A robot's spray tool has a level bar with two upright lances. This part holds one lance on the bar and leads air into it, with a 3 mm oil tube running inside the air's way. One design must serve both places, so 80 are needed a year.

Datum: the lance's axis, at the bar's lower edge.
- Lance: a 14 mm pilot 6.5 mm long, with an O-ring round it that seals the air against this part's bore, then an M12 x 1 spigot 11 mm long, from below. Its bore is 8 mm, and it weighs 0.2 kg.
- Bar: 46 mm high, with an upright groove 20.1 mm wide and 2 deep. The groove's floor is 16 mm from the axis. One M5 screw comes through it, 23 mm up.
- Hose fittings are G1/8. At one place the hose arrives from above, at the other from the side that faces the robot.
- Air at 5 bar, oil mist, heat from open moulds.

Everything here is a hole in a block, so I saw it from 6061-T6 flat bar, face it, and drill and tap it from four sides. Anodising protects it, with the fits masked.

The block is 20 mm wide to fit the bar's groove, whose sides stop it from turning on its single screw. It is 46 mm high, like the bar, and 26 deep.

An 8 mm passage runs straight through, in line with the lance's equal bore, for the oil tube to go down. Just above the lance's end the thread's drilled hole leaves a pocket 11 mm wide and 3 high, and the tube can catch on the 1.5 mm ledge there; then draw it back a little and turn it. The lance's pilot and thread fill the lowest 17.5 mm. One G1/8 port opens on top and another at the side, 26 mm up, between the lance's thread and the top port. Each place uses one port and plugs the other, and so the two heads are alike.

The thinnest outside walls are 3 mm, beside the 14 mm pilot. The M5 thread is only 7 mm deep, so that its drilled hole, with the drill's point, ends 1.3 mm short of the side port. It also passes the drilled hole of the lance's thread at 1.2 mm, so neither may be drilled deeper.

The model, in CadQuery:

```python
"""Lance head."""

import cadquery as cq

PITCH = {3: 0.5, 4: 0.7, 5: 0.8, 6: 1, 8: 1.25, 10: 1.5}
G18, G18_PITCH = 9.73, 0.907  # pipe thread G1/8
LEAD_IN = 0.5


def tapped(plane, origin, d, depth, pitch):
    """The thread's bore and its tap drill, along the plane's normal into the metal."""
    thread = cq.Workplane(plane, origin=origin).circle(d / 2).extrude(depth)
    # the tap drill goes three pitches deeper
    drill = cq.Workplane(plane, origin=origin).circle((d - pitch) / 2).extrude(depth + 3 * pitch)
    return thread.union(drill)


BAR_Z = (-53, -7)
LANCE_Y = 2
HEAD_HALF = 10
HEAD_Y = (-8, 18)
LANCE_D = 14
LANCE_BORE = 8
LANCE_THREAD = 12
HEAD_H = BAR_Z[1] - BAR_Z[0]
SIDE_PORT_Z = 26
SPIGOT_L = 11
LANCE_PILOT_L = 6.5

# about the lance's axis, on the head's underside
head = (
    cq.Workplane("XY", origin=(0, HEAD_Y[0] - LANCE_Y, 0))
    .box(2 * HEAD_HALF, HEAD_Y[1] - HEAD_Y[0], HEAD_H, centered=(True, False, False))
)

# lance's pilot, with a lead-in
head = head.cut(cq.Workplane("XY").circle(LANCE_D / 2).extrude(LANCE_PILOT_L))
head = head.faces("<Z").edges("%CIRCLE").chamfer(LEAD_IN)

# passage for air and oil tube
head = head.cut(cq.Workplane("XY").circle(LANCE_BORE / 2).extrude(HEAD_H))

# lance's thread
head = head.cut(tapped("XY", (0, 0, LANCE_PILOT_L), LANCE_THREAD, SPIGOT_L, 1))

# top port, G1/8
head = head.cut(tapped("YX", (0, 0, HEAD_H), G18, 8, G18_PITCH))

# side port, G1/8
head = head.cut(tapped("YZ", (-HEAD_HALF, 0, SIDE_PORT_Z), G18, 11, G18_PITCH))

# screw from the bar
head = head.cut(tapped("XZ", (0, HEAD_Y[1] - LANCE_Y, HEAD_H / 2), 5, 7, PITCH[5]))

result = head
```
